When a student glues a wing onto its pitch hinge, the wing has to land in the right place at once. This small ply gives it something to register against.

It lies on the front of the hinge's lower leaf and is pressed onto it. Coordinates: x from the hinge's inner end toward the tip, y up from the hinge line. That lower leaf runs from x = 0 to 2.15 with its top edge at y = −0.04. Its bottom edge slopes from y = −0.4 at x = 0 to −0.55 at x = 1.1, and from there to x = 2.15 it reaches down to −0.95.

The wing's root, 0.12 mm thick, comes up from below between x = 1.1 and 2.15, and is glued to the part of the leaf that you leave bare. Its edge will be cut to yours with 0.01 mm of play. Wing loads up to 14 mN act square to the sheet. 80 a year.

Locating the root takes edges that face both along the span and down, so the lower edge is a comb.

Two teeth, each 0.25 mm wide, start at x = 1.3 and x = 1.8 and reach down to y = −0.8. The edge beside them is at −0.55, and between them it rises to −0.4. A tongue of the wing fits into that 0.25 mm space. The teeth's sides fix the wing along the span, and the edges above fix its height, both within the 0.01 mm of glue.

The teeth stop 0.15 mm short of the leaf behind them. Below the comb's edge that leaf stays bare for the wing's glue, which takes the 14 mN; the teeth only locate.

Elsewhere the outline matches the leaf, with its top edge at −0.04, so the hinge gap stays open. The sheet is 0.05 mm carbon laminate, cut by laser, which can hold a comb this fine.

CAD program (OpenSCAD, mm):

```openscad
// Toothed leaf. Lies on the front backing leaf; its teeth locate the wing's root.

$fn = 96;

HINGE_LENGTH = 2.15;
HINGE_GAP = 0.08;
LEAF_SHEET = 0.05;
LOWER_LEAF_START = 0.4;
LOWER_LEAF_DEPTH = 0.55;
COMB_START = 1.1;
TOOTH_START = 1.3;
TOOTH = 0.25;
TOOTH_DEPTH = 0.8;
TOOTH_ROOT = 0.4;

LOWER_EDGE = [[0, -LOWER_LEAF_START], [COMB_START, -LOWER_LEAF_DEPTH]];
BELOW_GAP = [[HINGE_LENGTH, -HINGE_GAP / 2], [0, -HINGE_GAP / 2]];

// One tooth, from the edge before it to the edge after it.
function tooth(start, before, after) = [
    [start, -before],
    [start, -TOOTH_DEPTH],
    [start + TOOTH, -TOOTH_DEPTH],
    [start + TOOTH, -after]
];

// The line along which the hinge's two teeth and the wing's root interlock.
COMB = concat(
    tooth(TOOTH_START, LOWER_LEAF_DEPTH, TOOTH_ROOT),
    tooth(TOOTH_START + 2 * TOOTH, TOOTH_ROOT, LOWER_LEAF_DEPTH)
);

TOOTHED_EDGE = concat(LOWER_EDGE, COMB, [[HINGE_LENGTH, -LOWER_LEAF_DEPTH]]);

linear_extrude(height = LEAF_SHEET, center = true)
    polygon(concat(TOOTHED_EDGE, BELOW_GAP));
```
